We need the piece that ties each front castor of a delivery robot to its frame. It is welded on top of a flat steel pan. Datum: the castor's swivel axis.

- Castor: four M8 × 16 screws, 61.5 mm apart across the robot and 51.5 along it. They come up through 5.2 mm of castor plate and pan.
- Deck post: a 25.4 mm square tube with 4 mm corners, standing on the pan 74 mm behind the axis and 10 mm inboard. It is welded to this piece.
- Room: 46 mm outboard and 55 mm forward, where a plastic cover begins.
- Load: 430 N upward when the other front castor is off the floor. The wheel trails the axis by 30 mm in any direction.

Dry indoor use. One for each side of the robot, 400 a year; left and right positions are mirrored.

The seat has to give the castor screws thread and carry their load back to the post. I cut it by laser from 7.94 mm S235 plate, which welds readily to the pan and leaves about one diameter of M8 thread. The holes are tapped right through, so the same piece turned over serves the other side.

The outline is 82 × 72 mm round the castor, narrowing to a tongue 45 mm wide at its tip. The post stands in a 25.6 mm square hole there, which locates it for welding, with 9.7 mm of plate behind it.

A 64 × 40 mm slot in the middle saves about 0.14 kg. The weakest section is then the rear screw row, with 27.7 mm of plate left. With the wheel swung forward, 430 N × 56 mm = 24 N m gives 82 MPa without help from the pan, about a third of yield.

CAD program (CadQuery, mm):

```python
"""Castor seat. The origin lies on a front castor's swivel axis. On the robot's right it is turned over."""

import cadquery as cq

SIDES = (-1, 1)  # the robot's right, then its left
CORNERS = [(sx, sy) for sy in SIDES for sx in SIDES]  # the front pair first
PLATE_T = 7.94
CASTOR_X, CASTOR_Y = 200, 242
CASTOR_BOLTS = (61.5, 51.5)
CASTOR_SEAT, SEAT_TONGUE, SEAT_PLAY = (82, 72), 45, 0.1  # a front deck post stands in each seat's tongue
SEAT_CORNER, SEAT_WINDOW, SEAT_WINDOW_Y = 8, (64, 40), 8
ARM_REACH = 130
POST_X, DECK_POST_Y = 190, (-168, ARM_REACH)  # the deck posts, from the robot's middle: the front pair, then the rear pair
DECK_POST = 25.4
DECK_POST_CORNER = 4


def grid(size, at=(0, 0)):
    return [(at[0] + sx * size[0] / 2, at[1] + sy * size[1] / 2) for sx, sy in CORNERS]


(x, y), (w, l), tip = (POST_X - CASTOR_X, CASTOR_Y + DECK_POST_Y[0]), (CASTOR_SEAT[0] / 2, CASTOR_SEAT[1] / 2), SEAT_TONGUE / 2
post = (
    cq.Sketch()
    .push([(x, y)])
    .rect(DECK_POST + 2 * SEAT_PLAY, DECK_POST + 2 * SEAT_PLAY)
    .reset()
    .vertices()
    .fillet(DECK_POST_CORNER)
    .reset()
)
seat = (
    cq.Workplane("XY")
    .polyline([(-w, -l), (w, -l), (w, l), (x + tip, y + tip), (x - tip, y + tip), (-w, l)])
    .close()
    .extrude(PLATE_T)
    .edges("|Z")
    .fillet(SEAT_CORNER)
    .faces(">Z")
    .workplane(origin=(0, 0, 0))
    .placeSketch(post)
    .cutThruAll()
    .pushPoints([(0, SEAT_WINDOW_Y)])
    .slot2D(*SEAT_WINDOW, angle=90)
    .cutThruAll()
    .pushPoints(grid(CASTOR_BOLTS))
    .hole(8)  # M8
)

result = seat
```
